Three of these stand between a spring brake's magnet and its fixed counter plate, 12.2 mm apart. Heights are from the magnet's face.

- They set that distance, and a fitter must be able to shorten it by up to 1.5 mm as linings wear, with a spanner from the side.
- Magnet: holes threaded M7 × 0.75, 9.5 mm deep.
- An M4 screw runs through each bush and clamps magnet, bush and plate.
- Plate: 5.8 mm holes, 3 mm deep, which centre the brake.
- Armature: 6 mm thick, at 0.2 to 6.2 mm when braked, moving 0.2 mm. It slides on the bushes in notches 7.3 mm wide and puts 51 N sideways on each.
- With the brake off the motor, the bushes must keep the armature from being pushed away by 600 N of springs.
- 6,000 a year.

A sleeve with its own thread makes the distance adjustable: turn it in, and the magnet comes closer to the plate.

I turn it from hexagon bar, 5/16 inch or 7.94 mm across flats, in free-cutting 11SMnPb30, so the head needs no milling and takes an 8 mm spanner. The head begins at 7.7 mm, 1.5 mm above the braked armature, which leaves that much for wear. It overlaps the 7.3 mm notch by 0.3 mm on its closed sides when centred and so holds the armature against the springs.

The 7 mm shank engages the magnet by 7 mm, and its thread runs on 2.5 mm above the face for turning in later. A 4.2 mm bore passes the M4 screw, which also locks the setting. A nose 5.6 mm across and 1.2 mm long sits in the plate's hole and centres the brake. Blackening adds too little to upset the thread.

CAD program (CadQuery, mm):

```python
"""Spacer bush. A sleeve bolt; z = 0 is the pole face. Screwing it in or out sets the brake's gap, and the brake's screw locks it.
Its head keeps armature and springs captive, and its nose locates the brake on the counter plate."""

import math

import cadquery as cq

STACK_FRONT, STACK_LENGTH = -28, 80
STACK_REAR = STACK_FRONT - STACK_LENGTH
REAR_BELL_LENGTH, RING_LENGTH = 41, 30
RING_FRONT = STACK_REAR - REAR_BELL_LENGTH
RING_REAR = RING_FRONT - RING_LENGTH
LEAD_IN, EDGE = 0.5, 0.3
PLATE_T = 3
LINING_T = 1.5
CARRIER_T = 3
ARMATURE_T = 6
BRAKE_GAP = 0.2
BRAKE_WEAR = 1.5
BUSH_D = 7
BUSH_BORE = 4.2
BUSH_FLATS = 25.4 * 5 / 16
BUSH_ENGAGED = 7
BUSH_NOSE_D = 5.6
BUSH_NOSE = 1.2
DISC_FRONT = RING_REAR - PLATE_T
DISC_REAR = DISC_FRONT - CARRIER_T - 2 * LINING_T
ARMATURE_REAR = DISC_REAR - ARMATURE_T
POLE_FACE = ARMATURE_REAR - BRAKE_GAP
BUSH_LENGTH = DISC_FRONT - POLE_FACE
BUSH_HEAD_AT = BRAKE_GAP + ARMATURE_T + BRAKE_WEAR

bush = (
    cq.Workplane("XY", origin=(0, 0, BUSH_HEAD_AT))
    .polygon(6, BUSH_FLATS / math.cos(math.pi / 6))
    .extrude(BUSH_LENGTH - BUSH_HEAD_AT)
    .faces("<Z").workplane()
    .circle(BUSH_D / 2)
    .extrude(BUSH_HEAD_AT + BUSH_ENGAGED)
    .faces("<Z").edges().chamfer(LEAD_IN)
    .faces(">Z").workplane()
    .circle(BUSH_NOSE_D / 2)
    .extrude(BUSH_NOSE)
    .faces(">Z").edges().chamfer(EDGE)
    .faces(">Z").workplane()
    .hole(BUSH_BORE)
)

result = bush
```
